In a small electric gripper, a steel M6 × 1 lead screw has to rock four cranks. Design the nut that runs on the screw and moves them.

The cranks are steel, 3 mm thick, two on each side of the gripper. The facing surfaces of opposite cranks are 33.4 mm apart. Each ends in a fork with a slot 3.1 mm wide, into which something round must reach, 7 mm to either side of the screw's axis. Frame cheeks stand 40 mm apart, just outside the cranks. The cranks' own pivot pins cross 19 mm from the screw's axis.

Measured from the tool flange, the forks are driven from 19.5 mm with the fingers shut to 28.5 mm with them open. A steel plate at 33 mm should stop the nut when they are fully open; the floor is at 11.5 mm. The screw drives the nut with 300 N, and 450 N at peak, thousands of times a year, with grease. It can't be oiled in use. 150 a year.

A nut that slides under load on a steel screw should be of another metal, so this one is brass C360, which also mills and taps cleanly. It is a plain block cut from flat bar, 32.8 × 21 × 9 mm.

The forks need round pins. Two steel pins, 3 mm thick, go right through the block, 7 mm on either side of the thread, and each serves a crank at both ends. Their holes are reamed 0.02 mm under size, so the pins hold by their fit alone.

Each size follows from a neighbour. A length of 32.8 mm leaves 0.3 mm to the cranks on each side, which also keeps the block from turning with the screw. With a height of 9 mm, the top meets the plate at 33 mm just as the pins reach 28.5. A width of 21 mm leaves 2 mm of brass outside the pins, and 2.5 mm remain between pin and thread.

Nine turns of thread engage. They share 450 N over about 80 mm², or under 6 MPa, which greased brass wears well under.

The part in OpenSCAD (millimetres):

```openscad
// Crosshead. The lead screw's nut; its two pins rock the cranks.
//
// The origin is the middle of the block, level with the pins, not the tool flange; z runs along the screw, away from the flange.

$fn = 96;

TIGHT = 0.02;  // a hole that grips a pin is reamed so much under it
PIN_D = 3;
CRANK_PIN = 7;
CROSSHEAD = [32.8, 21, 9];

TIGHT_D = PIN_D - TIGHT;
eps = 0.01;

difference() {
    cube(CROSSHEAD, center = true);
    cylinder(d = 6, h = CROSSHEAD[2] + 2 * eps, center = true);
    for (y = [-CRANK_PIN, CRANK_PIN])
        translate([0, y, 0])
            rotate([0, 90, 0])
                cylinder(d = TIGHT_D, h = CROSSHEAD[0] + 2 * eps, center = true);
}
```
